- One of two side plates of a fork in a carrier's rear implement coupler. Each coupler has two forks, and the plates of a fork stand 178 mm apart.
- Datum: the axis of the 40 mm pivot pin that joins fork and lift arm. Positions are (rearward, up).
- Two cross tubes, 76 mm outside, pass through and are welded at (−5, 650) and (−95, 885). A drive shaft passes below them.
- A cross web, 16 mm thick, joins the plates from 120 to 136 mm rearward, between −70 and 60 up.
- On the outer plates a hook is welded to the face, from 45 mm rearward. Its ball is at (220, −20).
- Load: 8 t on two hooks, 39 kN each. A link 660 mm above the pin keeps the coupler from tipping.
- Field dirt, outdoor storage.
- 200 a year.

The hook's 39.2 kN acts 220 mm behind the pin, so 8.6 kN m has to travel up the fork to the link. It fades with height, and the plate narrows with it: 210 mm wide at the pin, about 150 mm at 200 mm up.

There the moment is 6.0 kN m. Even if one 16 mm plate carried it all, 6.0 kN m / 59.6 cm³ gives about 101 MPa, well inside S355.

The foot runs back to 150 mm, which gives the hook about 105 mm of weld length and covers the web. Above, the plate leans forward to take in the upper tube. Large radii at the changes of width keep notches out of the loaded edges.

The profile and both tube holes come from one laser cut; the pin hole is drilled in line with its partner after welding. The tube holes have 0.3 mm of play, so the tubes slide through both plates and line the fork up for welding.

CAD program (CadQuery, mm):

```python
"""Rear upright."""

import cadquery as cq

T16 = 15.88
WELD_PLAY = 0.3  # round a tube or boss that is welded into a cut hole
PIN_D = 40
PIN_HOLE = PIN_D  # drilled in line after welding
COUPLER_TUBE = (76, 8)
REAR_TOP_TUBES = [(-5, 650), (-95, 885)]
REAR_UPRIGHT_OUTLINE = [(-60, -75, 55), (150, -75, 15), (150, 70, 15), (85, 200, 150), (60, 690, 150), (-45, 945, 50), (-165, 945, 50), (-65, 620, 200)]

part = cq.Workplane("YZ").polyline([(y, z) for y, z, _ in REAR_UPRIGHT_OUTLINE]).close().extrude(T16)
for y, z, radius in REAR_UPRIGHT_OUTLINE:
    corner = cq.selectors.NearestToPointSelector((T16 / 2, y, z))
    part = part.edges("|X").edges(corner).fillet(radius)

pin_hole = cq.Workplane("YZ").circle(PIN_HOLE / 2).extrude(T16)
tube_holes = cq.Workplane("YZ").pushPoints(REAR_TOP_TUBES).circle((COUPLER_TUBE[0] + WELD_PLAY) / 2).extrude(T16)

result = part.cut(pin_hole).cut(tube_holes)
```
